A small motor drives a toothed belt in a robot's wrist, and has to slide to tension it. This piece carries the motor. Datum: motor axis on the flat bed; x toward the driven pulley, mm.

- Motor: 40 square, pilot 30 × 2.5, four plain holes for M3 on a 46 circle. It hangs below the bed through an opening, shaft upward.
- Bed: two M4 threads at (−12, −33) and (12, −33).
- Travel: 2 each way along x.
- An M4 tension screw pushes toward −x. Its axis is at y −36, 8 above the bed, and its tip at x = 29.
- Belt pull is about 170 N toward +x.
- Dry, enclosed.
- 800 a year, two per robot.

The piece is a flat plate with one face standing up for the screw, so I cut it from 3 mm DC01 and bend a single tab. That costs far less than milling an angle from solid.

The motor's holes are plain, so the plate is tapped M3, six turns in 3 mm. The centre hole is 30.3 for the pilot, which at 2.5 high stays within the thickness. Two slots, 4.5 wide with 4 mm between end centres, give the 2 mm each way.

The tab is 14 wide and 14 high, with its outer face at x = 29 where the screw's tip meets it. At 170 N, 6.5 mm above the middle of the plate's thickness, its root bends with 1.1 N m, or about 53 MPa. The plate is 46 × 66 mm, longer on the side where the slots and tab are. Zinc plating protects it.

The part in CadQuery (millimetres):

```python
"""Motor plate."""

import cadquery as cq

CLEAR = {3: 3.4, 4: 4.5, 5: 5.5, 6: 6.6, 8: 9, 10: 11}
PILOT, PCD, SCREW = 30, 46, 3

MOTOR_PLATE, MOTOR_PLATE_T, PLATE_SLOTS, SLOT_TRAVEL = [(-23, -43), (23, -43), (23, 23), (-23, 23)], 3, [(-12, -33), (12, -33)], 4
TAB_W, TAB_H, TAB_U = 14, 14, MOTOR_PLATE[1][0] + 2 * MOTOR_PLATE_T  # bent up for the tension screw
TAB_Y = MOTOR_PLATE[1][1] + TAB_W / 2

t, root = MOTOR_PLATE_T, MOTOR_PLATE[1][0] - 1

plate = (
    cq.Workplane("XY")
    .polyline(MOTOR_PLATE).close()
    .extrude(t)
    .edges("|Z").edges("not (>X and <Y)").fillet(6)
    .faces(">Z").workplane(origin=(0, 0, 0))
    .hole(PILOT + 0.3)
    .polarArray(PCD / 2, 45, 360, 4)
    .hole(SCREW)
    .pushPoints(PLATE_SLOTS)
    .slot2D(SLOT_TRAVEL + CLEAR[4], CLEAR[4])
    .cutThruAll()
)

side = [(root, 0), (TAB_U, 0), (TAB_U, TAB_H), (TAB_U - t, TAB_H), (TAB_U - t, t), (root, t)]
tab = (
    cq.Workplane("XZ", origin=(0, TAB_Y, 0))
    .polyline(side).close()
    .extrude(TAB_W / 2, both=True)
    .edges(cq.selectors.NearestToPointSelector((TAB_U, TAB_Y, 0))).fillet(2 * t)
    .edges(cq.selectors.NearestToPointSelector((TAB_U - t, TAB_Y, t))).fillet(t)
)

result = plate.union(tab)
```
